The stationary half of a dry scroll vacuum pump, 400 a year, closes the housing's front; a fan ahead cools it. From the axis at the housing's face, x right, y up, z forward: an orbiting spiral of 22 mm pitch, 4.2 mm thick, reaches to 35.8 mm and circles at 6.5 mm radius; flank gaps should be 0.15 mm before anodising. Its base plate lies at -0.2 mm. Both spirals carry PTFE tip seals, 3 mm high. The housing has a 211 x 2.5 mm O-ring and, on a 227 mm circle, four M6 threads at 35°, 125°, 215° and 305°, and two 5 mm dowels at 80° and 250°. Gas enters past a notch in the base plate's rim at 112°. It leaves at the centre past a spring-loaded 15 mm pad, under a 32 mm cover with an M24 x 1 thread that seats at 64.5 mm, then through an M24 x 1.5 fitting seated at (-115, -11, 52). An M20 x 1 air-inlet valve seats at 108 mm radius, 144°, at 48 mm. The cowl needs M5 seats at (-96, 27, 70) and (96, -27, 70). Outside air presses with 1 bar.

Fins, bosses and ribs on the front suit a sand casting in A356. The spiral does not: a 0.15 mm gap is far finer than sand can hold, so the block is cast solid and the spiral is milled.

The channel is 17.5 mm wide: 4.2 mm of moving wall, 13 mm of orbit and two gaps. It is 36 mm deep, which leaves 0.2 mm at the tips before anodising, and its own wall is 4.5 mm thick with a 2.5 mm seal groove. Hard anodising protects the floor, where the other scroll's seal rubs. A usual layer of 0.05 mm grows outward by half its thickness, which would close the 5.03 mm dowel holes to 4.98 mm, too tight for the dowels; these holes and all the threads are therefore masked with plugs in the bath, and keep their machined size. The same layer on both scrolls takes 0.05 mm from each gap, which leaves 0.1 mm at the flanks and 0.15 mm at the tips.

The floor is 9 mm thick. With a rigid rim, 1 bar bends it by about 0.04 mm, just over a quarter of the 0.15 mm left at the tips. Thirteen radial fins carry heat into the fan's air.

One dowel hole is round and the other is a slot pointing at it, so the dowels fix position and angle without fighting over their spacing. Two lever slots in the rim help to part the joint.

CAD program (build123d, mm):

```python
"""Fixed scroll."""

import functools
import math
from build123d import *

def polar(radius, degrees):
    return radius * math.cos(math.radians(degrees)), radius * math.sin(math.radians(degrees))


def circle_of(radius, count, start=0):
    return [polar(radius, start + 360 * k / count) for k in range(count)]


PITCH = {3: 0.5, 4: 0.7, 5: 0.8, 6: 1, 8: 1.25}
CLEAR = {3: 3.4, 4: 4.5, 5: 5.5, 6: 6.6, 8: 9}
PORT_THREAD = 24
PORT_PITCH = 1.5
PORT_DEPTH = 11
FLANGE_R = 121
CAST_FILLET = 2
WRAP_PITCH, WRAP_T, WRAP_H, WRAP_START_R, WRAP_SWEEP = 22, 4.5, 36, 12, 1350  # one start, 236 cm3 a turn
TIP_GAP = 0.2
SEAL_W = 2.5
SEAL_H = 3
SEAL_SWEEP = (10, 1335)
SEAL_LIFT = 0.15
SEAL_GROOVE_DEPTH = SEAL_H - TIP_GAP + SEAL_LIFT
SCROLL_BOLT_R, DOWEL_ANGLES, DOWEL_HOLE = 113.5, (80, 250), 5.03
SCROLL_SCREWS, DOWELS = circle_of(SCROLL_BOLT_R, 4, 35), [polar(SCROLL_BOLT_R, angle) for angle in DOWEL_ANGLES]
FIXED_FLANGE_T, FIXED_BACK, FIXED_HUB, FIXED_R = 12, 45, 68, 107
EXHAUST_Y, EXHAUST_Z, EXHAUST_SEAT = -11, 52, 115
EXHAUST_COVER_Z = 64.5
EXHAUST_SPRING_L = 10
EXHAUST_PAD_T = 3
BALLAST_ANGLE = 144
BALLAST_SEAT = 108
BALLAST_Z = 48
BALLAST_THREAD = 20
BALLAST_DEPTH = 10
COWL_SCREWS = [(-96, 27), (96, -27)]
COWL_SEAT = 70
ALONG_X = Plane.YZ
EXHAUST_PLANE = Plane((-EXHAUST_SEAT, EXHAUST_Y, EXHAUST_Z), (0, 1, 0), (-1, 0, 0))
BALLAST_PLANE = Plane((*polar(BALLAST_SEAT, BALLAST_ANGLE), BALLAST_Z), (0, 0, 1), (*polar(1, BALLAST_ANGLE), 0))
CUT = Mode.SUBTRACT
MIDDLE = [(0, 0)]


def turned(outline, on=Plane.XY, mode=Mode.ADD):
    """An outline of (radius, height), revolved about the plane's normal; a third size rounds that corner."""
    with BuildSketch(Plane(on.origin, on.x_dir, -on.y_dir)) as half:
        Polygon(*(corner[:2] for corner in outline), align=None)
        for r, z, radius in (corner for corner in outline if len(corner) == 3):
            fillet(half.vertices().sort_by_distance((r, z, 0))[0], radius)
    revolve(half.sketch, Axis(on.origin, on.z_dir), mode=mode)


def rod(d, z0, z1, spots=MIDDLE, on=Plane.XY, mode=Mode.ADD):
    with BuildSketch(on.offset(z0)) as circles:
        with Locations(*spots):
            Circle(d / 2)
    extrude(circles.sketch, z1 - z0, dir=on.z_dir, mode=mode)


def bore(d, z0, z1, spots=MIDDLE, on=Plane.XY):
    rod(d, z0, z1, spots, on, CUT)


def tapped(m, mouth, end, spots=MIDDLE, on=Plane.XY):
    """Blind threads, drilled three pitches deeper than they are tapped."""
    bore(m, mouth, end, spots, on)
    bore(round(m - PITCH[m] + 0.01, 1), end, end + math.copysign(3 * PITCH[m], end - mouth), spots, on)


def pad(w, h, z0, z1, spots=MIDDLE, radius=0, on=Plane.XY, mode=Mode.ADD):
    with BuildSketch(on.offset(z0)) as outlines:
        with Locations(*spots):
            RectangleRounded(w, h, radius) if radius else Rectangle(w, h)
    extrude(outlines.sketch, z1 - z0, dir=on.z_dir, mode=mode)


def pocket(w, h, z0, z1, spots=MIDDLE, radius=0, on=Plane.XY):
    pad(w, h, z0, z1, spots, radius, on, CUT)


def prism(outline, z0, z1, radius=0, on=Plane.XY, mode=Mode.ADD):
    """A polygon extruded; radius is one for all corners, or one for each."""
    radii = radius if isinstance(radius, list) else [radius] * len(outline)
    with BuildSketch(on.offset(z0)) as section:
        Polygon(*outline, align=None)
        for corner, r in zip(outline, radii):
            if r:
                fillet(section.vertices().sort_by_distance((*corner, 0))[0], r)
    extrude(section.sketch, z1 - z0, dir=on.z_dir, mode=mode)


def slots(length, width, z0, z1, spots, turn=0, on=Plane.XY):
    with BuildSketch(on.offset(z0)) as outlines:
        with Locations(*spots):
            SlotOverall(length, width, rotation=turn)
    extrude(outlines.sketch, z1 - z0, dir=on.z_dir, mode=CUT)


def blend(parts, radius, where=lambda edge: True):
    """Adds the parts, and rounds the seams where they meet what is there."""
    add(parts)
    fillet(edges(Select.NEW).filter_by(where), radius)


def mirrored(half):
    """An outline and its mirror image across u = 0, in one run."""
    return [*half, *((-u, v) for u, v in half[::-1] if u)]


def spiral_point(angle, offset=0):
    """The scrolls' spiral is the involute of a square: quarter circles about its corners."""
    quarter, side = int(angle // 90), WRAP_PITCH / 4
    return Vector(polar(side / math.sqrt(2), 135 + 90 * quarter)) + Vector(polar(WRAP_START_R + side * quarter + offset, angle))


def spiral_flank(start, end, offset):
    stops = [start, *range(90 * (start // 90 + 1), end, 90), end]
    return [Edge.make_three_point_arc(*(spiral_point(angle, offset) for angle in (a, (a + b) / 2, b))) for a, b in zip(stops, stops[1:])]


def spiral_end(angle, inner, outer, way):
    a, b = spiral_point(angle, inner), spiral_point(angle, outer)
    return Edge.make_three_point_arc(a, (a + b) / 2 + Vector(polar(way * (outer - inner) / 2, angle + 90)), b)


def spiral_band(start, end, width, z0, z1, turn=0, mode=Mode.ADD):
    half = width / 2
    rim = Wire([*spiral_flank(start, end, half), spiral_end(end, -half, half, 1), *spiral_flank(start, end, -half)[::-1], spiral_end(start, -half, half, -1)])
    extrude(Face(rim).moved(Pos(0, 0, z0) * Rot(0, 0, turn)), z1 - z0, dir=(0, 0, 1), mode=mode)


SPOT_FACE, EXHAUST_THREAD_Z, LEVER_SLOT = 0.5, FIXED_BACK + EXHAUST_PAD_T + EXHAUST_SPRING_L, (12, 2, 3)  # the slot's width, depth, corners
BALLAST_DUCT, BALLAST_JET_R = 6, 51
FIN_BOSS_R, FIN_BOSSES = 88, [(54, 5), (90, 3.5)]  # angle and radius of the round bosses on the fins
PORT_BOSSES = [(EXHAUST_PLANE, 17, 0, 22), (BALLAST_PLANE, 14, 0, 16)]  # seat, radius, depths


def port_boss(plane, radius, start, end, floor):
    """A boss, or the rib that a passage runs in, between two depths behind a port's seat."""
    upright, drop = Plane(plane.origin, Vector(0, 0, 1).cross(plane.z_dir), plane.z_dir), floor - plane.origin.Z
    with BuildPart() as boss:
        with BuildSketch(upright.offset(-start)):
            with BuildLine():
                crown = CenterArc((0, 0), radius, 2, 176)
                foot = (radius - drop * math.sin(math.radians(2))) / math.cos(math.radians(2))
                Polyline(crown @ 1, (-foot, drop), (foot, drop), crown @ 0)
            make_face()
        extrude(amount=start - end - 3)
        split(bisect_by=Plane(upright.offset(-end).location * Rot(2, 0, 0)))
    return boss.part


@functools.cache
def fixed_scroll_casting():
    flange, root = FIXED_FLANGE_T + SPOT_FACE, FIXED_BACK - 5
    bosses = [port_boss(*sizes, flange) for sizes in PORT_BOSSES]
    ribs = [port_boss(EXHAUST_PLANE, 11, 19, EXHAUST_SEAT - 6, root), port_boss(BALLAST_PLANE, 7.5, 12, BALLAST_SEAT - 20, root)]
    with BuildPart() as fin:
        prism(mirrored([(2.6, FIXED_BACK), (1.8, FIXED_HUB - 2)]), 0, FIXED_R, on=ALONG_X)
        prism([(42, FIXED_BACK), (101, FIXED_BACK), (97, FIXED_HUB - 2), (62, FIXED_HUB - 2)], -5, 5, [0, 0, 4, 10], Plane.XZ, Mode.INTERSECT)  # it stops short of the hub
    with BuildPart() as hub:
        turned([(0, root), (25.2, root), (24, FIXED_HUB), (0, FIXED_HUB)])
        blend(ribs, 3, lambda edge: edge.center().Z > root + 0.1)
    with BuildPart() as casting:
        turned([(0, 0), (FLANGE_R - 0.5, 0), (FLANGE_R - 0.5, flange), (FIXED_R + 0.5, flange, CAST_FILLET), (FIXED_R - 0.5, FIXED_BACK, 3), (0, FIXED_BACK)])
        add([fin.part.rotate(Axis.Z, angle) for angle in range(-126, 109, 18) if angle != -18])  # a cowl post stands in for one fin
        add([Solid.make_cone(r + 0.8, r, FIXED_HUB - 2 - FIXED_BACK, Plane((*polar(FIN_BOSS_R, side * angle), FIXED_BACK), (*polar(1, side * angle), 0))) for angle, r in FIN_BOSSES for side in (-1, 1)])
        back = casting.faces().filter_by_position(Axis.Z, FIXED_BACK - 0.01, FIXED_BACK + 0.01)[0]
        fillet([edge for wire in back.inner_wires() for edge in wire.edges()], CAST_FILLET)
        blend([hub.part], CAST_FILLET)
        blend([Solid.make_cone(6.7, 6, COWL_SEAT - root, Plane((*spot, root))) for spot in COWL_SCREWS], CAST_FILLET)
        add(bosses)
    return casting.part


half, end = WRAP_T / 2, WRAP_SWEEP + 35 - 180
channel = Wire([*spiral_flank(0, end, half), spiral_end(end, half, WRAP_PITCH - half, 1), *spiral_flank(0, end + 360, -half)[::-1], spiral_end(0, -half, half, -1)])
casting = fixed_scroll_casting()
with BuildPart() as scroll:
    add(casting)
    extrude(Face(channel), WRAP_H, dir=(0, 0, 1), mode=CUT)
    spiral_band(*SEAL_SWEEP, SEAL_W, 0, SEAL_GROOVE_DEPTH, mode=CUT)
    bore(10, WRAP_H, FIXED_BACK)  # exhaust port, valve room, cover seat
    bore(PORT_THREAD - 1, FIXED_BACK, FIXED_HUB)
    bore(PORT_THREAD, EXHAUST_THREAD_Z - 1.5, FIXED_HUB)
    bore(33, EXHAUST_COVER_Z, FIXED_HUB)
    pocket(2 * (BALLAST_Z - FIXED_FLANGE_T - SPOT_FACE), 46, 0, 3, on=BALLAST_PLANE)  # the boss is faced down to the flange
    bore(PORT_THREAD, 0, -PORT_DEPTH - 0.5, on=EXHAUST_PLANE)
    bore(PORT_THREAD - PORT_PITCH, 0, -PORT_DEPTH - 5, on=EXHAUST_PLANE)
    bore(10, 0, 2 - EXHAUST_SEAT, [(2, 0)], EXHAUST_PLANE)
    bore(BALLAST_THREAD, 0, 1.6 - BALLAST_DEPTH, on=BALLAST_PLANE)
    bore(BALLAST_THREAD - 1, 0, -BALLAST_DEPTH, on=BALLAST_PLANE)
    bore(BALLAST_DUCT, 0, BALLAST_JET_R - 3 - BALLAST_SEAT, on=BALLAST_PLANE)
    bore(4, WRAP_H, BALLAST_Z, [polar(BALLAST_JET_R, BALLAST_ANGLE)])
    bore(CLEAR[6], 0, FIXED_FLANGE_T, SCROLL_SCREWS)
    bore(11, FIXED_FLANGE_T, FIXED_BACK, SCROLL_SCREWS)
    bore(DOWEL_HOLE, 0, FIXED_FLANGE_T + SPOT_FACE, DOWELS[:1])  # both dowel holes and all threads are masked for anodising
    slots(DOWEL_HOLE + 1, DOWEL_HOLE, 0, FIXED_FLANGE_T + SPOT_FACE, DOWELS[1:], sum(DOWEL_ANGLES) / 2 - 90)  # it points at the first dowel
    tapped(5, COWL_SEAT, COWL_SEAT - 11, COWL_SCREWS)
    pocket(LEVER_SLOT[0], LEVER_SLOT[0], 0, LEVER_SLOT[1], circle_of(FLANGE_R + 1, 2), LEVER_SLOT[2])

result = scroll.part
```
